A rivet loader is carried on the side of a riveting gun's head. This clamp is its front support, and the gun also hangs from it.

Zero is the nose axis, seen from the front of the loader. Up and sideways are the loader's own: it is clamped on the head 15° round this axis, with its side raised. The head offers a 30 mm round neck, 8 mm long, with a shoulder behind it. The clamp must be able to turn on it while the loader is set, then hold. The loader's mounting face lies 25 mm out to one side. It is fixed with two M4 screws, 12 mm apart and equally above and below the axis, and is located by one 3 mm dowel between them that stands out about 3.5 mm.

A balancer hook of 4 mm wire must find an eye above the head, beside the rivet tube. The gun weighs about 2.2 kg; allow three times that for jerks, 65 N. The loader's cylinder adds 55 N along the nose.

The trigger, when pulled, comes up to 18.4 mm below the axis, along the head's own upright. Quantity: 600 a year.

The outline, bore, slit and eye lie in one profile, so the clamp is milled from 8 mm of 6061, the full length of the neck. The foot's three holes and the pinch screw's hole are then drilled and tapped from two edges, and the clamp is anodised.

The ring is 36 mm outside, which clears the trigger by about 0.4 mm. Its bore is 30.04 mm, so it turns freely until an M3 screw closes a 1.5 mm slit. The slit and its two lugs face away from the loader, where nothing is in the way.

Towards the loader the ring grows a solid foot, 22 mm high, ending flat at 25 mm. It has two M4 threads, 7 mm deep, and a dowel hole between them.

The eye is a 6.5 mm hole, 31 mm above the axis and 14 mm towards the loader. It stands on a broad web that runs into both ring and foot, so the 65 N does not bend a thin ear. Through 8 mm of metal it takes a hook of 4 mm wire with an inside radius of 4.5 mm or more. A 4.5 mm eye would need a radius above 16 mm, and most hooks of that wire are bent much tighter. The eye keeps 1.5 mm of metal round it, ample for 65 N. Inside corners have a 2.6 mm radius for the cutter.

The part in OpenSCAD (millimetres):

```openscad
// Front clamp. x runs forward along the nose axis, and the clamp's rear face stands at x = 22. The loader is toward -y; z is up.

$fn = 96;
eps = 0.01;

NECK_D = 30;
FRONT_CLAMP_U = 22;
CLAMP_T = 8;
MOUNT_Y = -30;
CAM_BOLT_U = FRONT_CLAMP_U + CLAMP_T / 2;
CAM_BOLT_W = 6;
CAM_T = 5;
CAM_ROOT = [31, 11];
PIN_DEPTH = 3.5;
SLIT = 1.5;
EAR_Y = -14;
EAR_W = 31;
EAR_R = 4.5;
EAR_HOLE = 6.5;  // the hole is wide enough for the bend of a hook of 4 mm wire
EAR_OUTLINE = [[-1.8, 28], [EAR_Y + 2, EAR_W + 5.2], [EAR_Y - 4, EAR_W + 4.2]];
FRONT_RING_R = 18;
FRONT_PINCH_Y = 23;
FRONT_PINCH_HALF = 5.5;

foot = MOUNT_Y + CAM_T;
root = [[foot, CAM_ROOT[1]], [foot, -CAM_ROOT[1]], [0, -CAM_ROOT[1]], [0, 12]];

// The room of a flat-ended hole, up from z = 0.
module hole(d, depth) {
    translate([0, 0, -eps]) cylinder(d = d, h = depth + eps);
}

// The room of a blind thread, and of its core hole beyond it.
module tapped(d, depth, pitch = 0.7, beyond = 1.5) {
    hole(d, depth);
    hole(d - pitch, depth + beyond);
}

// The camera's foot and the ear: only the ear's corners are round.
module arm() {
    hull() {
        polygon(root);
        offset(r = EAR_R - 0.5) offset(delta = -(EAR_R - 0.5))
            polygon(concat(root, EAR_OUTLINE));
    }
}

module outline() {
    difference() {
        // inside corners keep the cutter's radius
        offset(r = -2.6) offset(delta = 2.6) {
            circle(FRONT_RING_R);
            arm();
            translate([0, -FRONT_PINCH_HALF])
                square([FRONT_PINCH_Y + 4, 2 * FRONT_PINCH_HALF]);
        }
        circle(NECK_D / 2 + 0.02);
        translate([EAR_Y, EAR_W]) circle(d = EAR_HOLE);  // for the balancer's hook
        translate([0, -SLIT / 2]) square([40, SLIT]);
    }
}

difference() {
    translate([FRONT_CLAMP_U, 0, 0]) rotate([90, 0, 90])
        linear_extrude(CLAMP_T) outline();

    // camera bolts and their pin
    for (s = [1, -1])
        translate([CAM_BOLT_U, foot, s * CAM_BOLT_W]) rotate([-90, 0, 0]) tapped(4, 7);
    translate([CAM_BOLT_U, foot, 0]) rotate([-90, 0, 0]) hole(3.03, PIN_DEPTH + 1);

    // pinch screw: clearance above the slit, core hole below it
    translate([CAM_BOLT_U, FRONT_PINCH_Y, 0]) {
        hole(3.4, FRONT_PINCH_HALF + eps);
        rotate([180, 0, 0]) hole(3, FRONT_PINCH_HALF + eps);
    }
}
```
